Our robot's gripper has two parallel beams with moving jaws beneath them. An air hose and a signal lead, 16 mm thick each, run along the top, and neither may ever drop between the beams into the jaws. Your part prevents that.

Datum: the tool flange's axis, x along the beams. The beams are 50.8 mm wide, with flat tops in one plane and centre lines at y = ±125. Each has M8 threads in its top at x = 210, 345 and 480. On one beam the screws also hold the hose clamps, which stand on your part.

An adapter plate ends at x = 130. From x = 600 onward the cylinders' own hoses pass down between the beams and need the gap open. The load is the lines' weight, shaken by every swing of the robot. The gripper gets hosed down, and its mass counts as payload. We need 1,000 a year.

The gap between the beams is 250 − 50.8 = 199 mm, and only light lines rest over it. A flat sheet is enough, since the beams already hold it along both long edges.

I use 1.9 mm 5052-H32 aluminium, laser-cut and anodised. It resists water, and at 458 × 301 mm it weighs 0.7 kg. The width runs to the beams' outer faces, so the sheet lies on their full tops and the clamps stand flat on it.

Lengthwise it starts at x = 132, 2 mm from the adapter plate, so no line can slip in there. It ends at x = 590, short of the hoses that go down. Six 9 mm holes match the M8 threads with half a millimetre of play to each side. The corners have a 6 mm radius, which takes off their points. It doesn't blunt the sheet's cut edges: left square, they can wear through a hose that rubs on them at every swing. So all edges, top and bottom, are rounded by 0.5 mm before the sheet is anodised. A brushing machine does this, and takes the rims of the screw holes with it.

The part in FreeCAD (millimetres):

```python
"""Cable tray. Its origin is the middle of its underside, which lies on the beams' tops at x = 361, y = 0 from the tool flange's axis; z points up."""

import FreeCAD as App
import Part
from FreeCAD import Vector

LEFT_RIGHT = (1, -1)

FIXED_X = -120
ZONE_Y = 125
ADAPTER = (FIXED_X, 130, -160, 160, -15, 0)
BEAM_WIDE = 50.8
TRAY_SCREWS = [Vector(x, 0, ADAPTER[4]) for x in (210, 345, 480)]
TRAY_LENGTH = 458  # it closes the gap between the beams, so that no line can drop to the jaws
TRAY_WIDTH = 2 * ZONE_Y + BEAM_WIDE
TRAY_THICKNESS = 1.9
TRAY_CORNER = 6
TRAY_HOLE = 9
TRAY_ROUNDING = 0.5  # on all edges, top and bottom, so that they don't wear through a hose
TRAY_AT = Vector(ADAPTER[1] + 2 + TRAY_LENGTH / 2, 0, ADAPTER[4])

part = Part.makeBox(TRAY_LENGTH, TRAY_WIDTH, TRAY_THICKNESS, Vector(-TRAY_LENGTH / 2, -TRAY_WIDTH / 2, 0))
corners = [e for e in part.Edges if e.BoundBox.ZLength > TRAY_THICKNESS / 2]
part = part.makeFillet(TRAY_CORNER, corners)

holes = []
for at in TRAY_SCREWS:
    for way in LEFT_RIGHT:
        base = at - TRAY_AT + Vector(0, way * ZONE_Y, -1)
        holes.append(Part.makeCylinder(TRAY_HOLE / 2, TRAY_THICKNESS + 2, base))
part = part.cut(holes)

rims = [e for e in part.Edges if e.BoundBox.ZLength < TRAY_THICKNESS / 2]
result = part.makeFillet(TRAY_ROUNDING, rims)
Part.show(result)
```
